A reducer has to turn a robot's turret, but each runs in its own bearing, and their axes may be 0.25 mm apart and slightly tilted. The coupling between them must carry 24 N m both ways without play and load the bearings as little as possible.

Below it is the reducer's ring: a 68 mm land with a 25.8 mm spigot and six M4 screws on a 58 mm circle, the first at 0 degrees. Above are two turret pads, 19 mm wide, at 117 and 297 degrees, each with two M4 threads 10 mm apart, 52.5 mm from the axis. A stop dog on the turret passes down at 180 degrees, from 50.5 mm outward. All of it turns inside a 124 mm bore. No grease or wear dust is allowed. Quantity: 60 a year.

Sliding couplings wear and have play, so I use one flat plate that bends. It is laser-cut from 2 mm stainless spring steel 301 and tumbled to round the edges of its straps.

A hub is screwed to the reducer's ring and two lugs to the turret's pads, with a frame between them. One pair of straps joins hub and frame; a second pair, at right angles, joins frame and lugs. Each pair gives sideways in one direction, and together they give in any direction and in tilt. Torque only pulls or pushes them lengthwise, where they are stiff.

Each strap is 30 mm long and 2 mm wide. An offset of 0.25 mm bends a pair with 57 N, to 320 MPa. The inner pair stands 74 mm apart, so 24 N m gives 324 N on 4 mm², or 81 MPa. The sum, about 400 MPa, is well under the roughly 1,000 MPa yield of hard strip, but the bending reverses as the turret turns, so fatigue decides. Hard strip endures roughly 500 MPa reversed (0.4 of its 1,280 MPa tensile strength), and the 0.9 mm fillets raise the bending by about 1.2 and the pull by about 1.4, to nearly 500 MPa together. The straps as drawn therefore have no reserve. Before the plate is made they must be narrowed from 2 to 1.5 mm: that gives 241 MPa of bending and 108 MPa of pull, or about 440 MPa at the fillets, an eighth less than the strip endures, and the offset then loads the bearings with only 24 N.

The outside is 116 mm, with flats 98 mm apart that let the dog pass.

CAD program (FreeCAD, mm):

```python
"""Flexure. 0.25 mm of offset bends a pair of straps to 320 MPa with 57 N; 24 N m pulls the inner pair with 81 MPa."""

import math
import FreeCAD as App
import Part
from FreeCAD import Vector

CLEARANCE = {3: 3.4, 4: 4.5, 5: 5.5, 6: 6.6, 8: 9}
TURRET_D = 116
TURRET_WAY = 68
FLEXURE_T, FLEXURE_BORE, FLEXURE_SLOT, FLEXURE_ARM, FLEXURE_FLATS = 2, 26, 2, 8, 98
STRAP_L, STRAP_W, INNER_STRAP, OUTER_STRAP = 30, 2, 37, 50
PAD_ANGLE, PAD_IN, PAD_W, PAD_BOLT_R, PAD_BOLT_PITCH = 117, 47, 19, 52.5, 10
OUTPUT_CIRCLE = 58


def polar(r, angle):
    return r * math.cos(math.radians(angle)), r * math.sin(math.radians(angle))


def ring_of(d, count, start=0, step=None):
    return [polar(d / 2, start + k * (step or 360 / count)) for k in range(count)]


def moved(points, by=(0, 0), angles=(0,)):
    """The points shifted, then turned about the origin by each angle."""
    return [tuple(App.Rotation(Vector(0, 0, 1), a).multVec(Vector(x + by[0], y + by[1], 0)))[:2] for a in angles for x, y in points]


def near(shape, *points):
    """The plate's upright edges nearest to the points."""
    upright = [e for e in shape.Edges if e.BoundBox.ZLength > FLEXURE_T / 2]
    return [min(upright, key=lambda e: math.hypot(e.CenterOfMass.x - x, e.CenterOfMass.y - y)) for x, y in points]


OUTPUT_BOLTS = ring_of(OUTPUT_CIRCLE, 6)
HALF_TURNS = (0, 180)
PAD_BOLTS = moved([(PAD_BOLT_R, side * PAD_BOLT_PITCH / 2) for side in (-1, 1)], angles=(PAD_ANGLE, PAD_ANGLE + 180))


def disc(r, x=0, y=0):
    return Part.makeCylinder(r, FLEXURE_T, Vector(x, y, 0))


def blocks(x, y, length, width, angle=0):
    """Two blocks half a turn apart, the first with its low corner at x, y before it is turned by the angle."""
    block = Part.makeBox(length, width, FLEXURE_T, Vector(x, y, 0))
    return [block.rotated(Vector(0, 0, 0), Vector(0, 0, 1), angle + turn) for turn in HALF_TURNS]


def pads(more=0):
    """Where the flexure is screwed to the turret, drawn on outward; more: grown by so much."""
    return blocks(PAD_IN - more, -PAD_W / 2 - more, PAD_IN, PAD_W + 2 * more, PAD_ANGLE)


def flexure():
    """A hub, a frame and two lugs, joined by two pairs of straps at right angles: stiff in torque, soft sideways, in tilt and in height."""
    hub_r, half = TURRET_WAY / 2, STRAP_L / 2
    inner, outer = INNER_STRAP + STRAP_W / 2, OUTER_STRAP - STRAP_W / 2
    flats = Part.makeBox(FLEXURE_FLATS, 2 * TURRET_D, FLEXURE_T, Vector(-FLEXURE_FLATS / 2, -TURRET_D, 0))
    blank = disc(TURRET_D / 2).common(flats)

    gap_l = STRAP_L + FLEXURE_ARM + FLEXURE_SLOT
    gaps = [disc(hub_r + FLEXURE_SLOT)]
    gaps += pads(FLEXURE_SLOT)
    gaps += blocks(0, half - gap_l, inner + FLEXURE_SLOT, gap_l)
    gaps += blocks(-half - FLEXURE_ARM, outer - FLEXURE_SLOT, STRAP_L + FLEXURE_ARM, half)
    frame = blank.cut(gaps)

    parts = [disc(hub_r)]
    parts += [pad.common(blank) for pad in pads()]
    parts += blocks(0, -half - FLEXURE_ARM, inner, FLEXURE_ARM)
    parts += blocks(inner - STRAP_W, -half, STRAP_W, STRAP_L)
    parts += blocks(-half - FLEXURE_ARM, outer, STRAP_L + FLEXURE_ARM, STRAP_W)
    plate = frame.multiFuse(parts).removeSplitter()

    roots = [(inner, half), *[(inner - STRAP_W, side * half) for side in (-1, 1)], *[(side * half, y) for side in (-1, 1) for y in (outer, outer + STRAP_W)]]
    plate = plate.makeFillet(0.9, near(plate, *moved(roots, angles=HALF_TURNS)))

    holes = [disc(FLEXURE_BORE / 2)]
    holes += [disc(CLEARANCE[4] / 2, x, y) for x, y in OUTPUT_BOLTS + PAD_BOLTS]
    return plate.cut(holes)


result = flexure()
Part.show(result)
```
